- One of the upright ribs that stiffen the flat frame of a layer gripper, across its length.
- Datum: middle of the girder. It stands on a 6 mm steel deck, 890 mm wide.
- Four lengthwise girders, 4 mm thick and 67 mm high, cross it at right angles, at ±130 and ±434 mm. Each is slotted from its top edge to half height.
- A plate above leaves 68 mm of height over the deck.
- The frame hangs from posts in the inner crossings. Sliding carriers hang from the deck up to 410 mm out, and load each girder with about 0.6 kN there when the robot lifts hard.
- Every kilogram saved is payload.
- Millions of cycles; indoors. 160 a year.

Outside the inner crossing the load bends the girder with 0.6 kN × 0.28 m = 168 N·m.

The plate is 67 mm high, which leaves 1 mm under the plate above, and 4 mm thick. At full height that is 168,000 / 2,990 = 56 MPa. At a half-lap slot only 33.5 mm remain, and the stress would be 225 MPa. The crossings must therefore be welded shut, and S235 welds well.

The four slots open at the bottom edge, to mate with girders slotted from the top, and are 4.6 mm wide so that the parts drop together.

Between the crossings fourteen triangular windows, alternately upright and inverted with 5 mm corners, take out about 0.7 kg and leave slanting struts between chords of 12.5 × 4 mm. These see about 0.6 kN × 264 mm / (54.5 mm × 50 mm²) = 58 MPa. They cost only laser time. Edges are broken by 0.3 mm.

The part in build123d (millimetres):

```python
"""Cross girder, lying on its side: X runs along it, +Y is up, and the origin is the middle of one face."""

from collections import namedtuple
from build123d import *

PITCH = {3: 0.5, 4: 0.7, 5: 0.8, 6: 1, 8: 1.25, 10: 1.5, 12: 1.75, 16: 2, 20: 2.5, 24: 3}
LEAD = 0.8  # lead-in chamfer of seats, spigots and shaft ends
EDGE_BREAK = 0.3  # on cut edges that a hand meets; it is drawn where a fitter dresses it
Holes = namedtuple("Holes", "kind d depth at")  # kind: drill, ream, tap, tap through or tap fine; each runs down -Z of its place
HUB_PLATE_T = 15
GIRDER_TOP = -HUB_PLATE_T - 1
DECK = (890, 1000)
GIRDER_H = 67
GIRDER_T = 4
LONG_GIRDERS = (-434, -130, 130, 434)
LATTICE = (72, 42, 50)
GROMMET_HOLE = 32
GROMMET_Z = -50


def turned(profile):
    """A solid of revolution about Z from its (radius, z) corners."""
    with BuildPart() as part:
        with BuildSketch(Plane.XZ):
            Polygon(*profile, align=None)
        revolve(axis=Axis.Z)
    return part.part


def hole_shape(kind, d, depth):
    """A tapped hole is plain at its major diameter; a blind one ends in its core hole and the drill's point."""
    line = [(0, 0.5), (d / 2, 0.5), (d / 2, -depth)]
    if kind == "tap":
        core, end = (d - PITCH[d]) / 2, depth + 3 * PITCH[d]
        return turned([*line, (core, -depth), (core, -end), (0, -end - 0.36 * core)])
    return turned([*line, (0, -depth - 0.3 * d * (kind == "drill blind"))])


def machine(*features):
    """Cuts holes and seats into the piece that is being built."""
    for f in features:
        if isinstance(f, Holes):
            tool = hole_shape(f.kind, f.d, f.depth)
        else:
            mouth = [(f.d / 2 + LEAD, 0.5), (f.d / 2 + LEAD, 0), (f.d / 2, -LEAD)] if f.fit else [(f.d / 2, 0.5)]
            tool = turned([(0, 0.5), *mouth, (f.d / 2, -f.depth), (0, -f.depth)])
        with Locations(*f.at):
            add(tool, mode=Mode.SUBTRACT)


def girder_face(length, crossings, slot_from, lattice=True):
    """A lattice of triangles between half-lap slots."""
    with BuildSketch() as face:
        Rectangle(length, GIRDER_H)
        with Locations(*[(x, slot_from * GIRDER_H / 2) for x in crossings]):
            Rectangle(GIRDER_T + 0.6, GIRDER_H, mode=Mode.SUBTRACT)  # two crossing girders meet on their slots' floors
        with BuildSketch(mode=Mode.PRIVATE) as window:
            Polygon((-LATTICE[0] / 2, -LATTICE[1] / 2), (LATTICE[0] / 2, -LATTICE[1] / 2), (0, LATTICE[1] / 2 + 3), align=None)
            fillet(window.vertices(), 5)
        for a, b in zip(crossings, crossings[1:]):
            count = int((b - a - 50) // LATTICE[2])
            for k in range(count):
                x = (a + b) / 2 + LATTICE[2] * (k - (count - 1) / 2)
                if not x:  # a window at the very middle would be round, for a grommet; this girder has none there
                    with Locations((0, GROMMET_Z - GIRDER_TOP + GIRDER_H / 2)):
                        Circle(GROMMET_HOLE / 2, mode=Mode.SUBTRACT)
                elif lattice:
                    add(Pos(x, 0) * Rot(0, 0, 180 * k) * window.sketch, mode=Mode.SUBTRACT)
    return face.sketch


shape = girder_face(DECK[0], LONG_GIRDERS, -1)
thickness = GIRDER_T
holes = ()
dressed = True

with BuildPart() as part:
    extrude(shape, amount=thickness)
    if dressed:
        chamfer(part.faces().filter_by(Plane.XY).edges(), EDGE_BREAK)
    machine(*holes)

result = part.part
```
